When a conveyor roller jams, its drive gear pushes up with 42 N and, from 25 mm behind, lifts the lower roller's rear bush with about 45 N. The bushes lie in open slots, so something must hold seven of them down. It has to come away upward together with the keeper that closes the slots, leaving the rollers free.

Measure from the first of the seven lower axes, at the rear face of the slotted rail. The axes are 45 mm apart at z 0. Each lower bush is 11.9 mm in diameter and stands out 5.9 mm behind the rail. Directly above each, an upper roller's bare 8 mm journal passes to the rear and floats between z 30.7 and 33.3.

The keeper is a PVC strip, x −10 to 280, z 41.2 to 51.2, with its rear edge 0.5 mm behind the rail. Gears begin 22 mm behind the rail.

Everything here is wet with ferric chloride at 40 °C. One per machine, 30 machines a year.

The part must reach the bushes from above, past the upper journals, so it becomes a comb that straddles those journals.

It is routed from 5 mm PVC sheet, which stands the etchant and welds to the keeper's rear edge. Hanging there, it covers 5 of the 5.9 mm by which the bushes stand out, and stays 16.5 mm clear of the gears.

It is 294 mm long and 51.2 mm high, from the lower axes to the keeper's top. Each of seven slots is 9 mm wide, half a millimetre clear of the journal on each side, and ends high enough for the journal's full lift. All are open below, so the comb lifts straight off.

At the foot each slot widens to a half round of 12.2 mm, which fits over the bush. The shoulders beside the slot hold it down: 45 N on 2 x 1.45 x 5 mm is 3.1 MPa, and only during a jam.

CAD program (build123d, mm):

```python
"""Chamber comb."""

from build123d import *

def grid(us, vs):
    return [(u, v) for u in us for v in vs]


T = 10
THIN = 5
PASS = 650
ROLLER_PITCH = 45
ROLLER_D = 30
NIP = (0.7, 3.3)  # between the rollers of a pair, at rest and at the keeper: boards of 0.8 to 3.2
LOWER_X = [35 + ROLLER_PITCH * i for i in range(13)]
UPPER_X = LOWER_X[4:]
LOWER_Z = PASS - ROLLER_D / 2
UPPER_Z = [PASS + gap + ROLLER_D / 2 for gap in NIP]
SLIDE = 0.2
SLOT_WIDTHS = (12, 16)
COMB_SLOT_W = 9
COMB_LAP = 2
FLOATING_D = SLOT_WIDTHS[1] - SLIDE
RAIL_TOP = UPPER_Z[1] + FLOATING_D / 2
INFEED_KEEPER_X, CHAMBER_KEEPER_X, EXIT_KEEPER_X = ((xs[0] - T, xs[-1] + T) for xs in (LOWER_X[:4], UPPER_X[:-2], UPPER_X[-2:]))


def rect(u0, u1, v0, v1, r=0, mode=Mode.ADD):
    with Locations(((u0 + u1) / 2, (v0 + v1) / 2)):
        if r:
            RectangleRounded(u1 - u0, v1 - v0, r, mode=mode)
        else:
            Rectangle(u1 - u0, v1 - v0, mode=mode)


def holes(d, points):
    with Locations(*points):
        Circle(d / 2, mode=Mode.SUBTRACT)


def comb(start, end):
    """Welded to a rear keeper. It straddles the upper journals and holds the lower bushes down, against up to 42 N from the line gears.

    Drawn lying flat, in the machine's coordinates: the first of the seven lower axes is at x 215, y 635, and y is the brief's z.
    The face at z 5 lies against the keeper, 0.5 behind the rail."""
    xs = [x for x in UPPER_X if start < x < end]
    with BuildPart() as p:
        with BuildSketch():
            rect(start - COMB_LAP, end + COMB_LAP, LOWER_Z, RAIL_TOP + T, 2)
            holes(SLOT_WIDTHS[0] + SLIDE, grid(xs, [LOWER_Z]))
            with Locations(*grid(xs, [(LOWER_Z + UPPER_Z[1]) / 2])):
                SlotCenterToCenter(UPPER_Z[1] - LOWER_Z, COMB_SLOT_W, rotation=90, mode=Mode.SUBTRACT)
        extrude(amount=THIN)
    return p.part


result = comb(*CHAMBER_KEEPER_X)
```
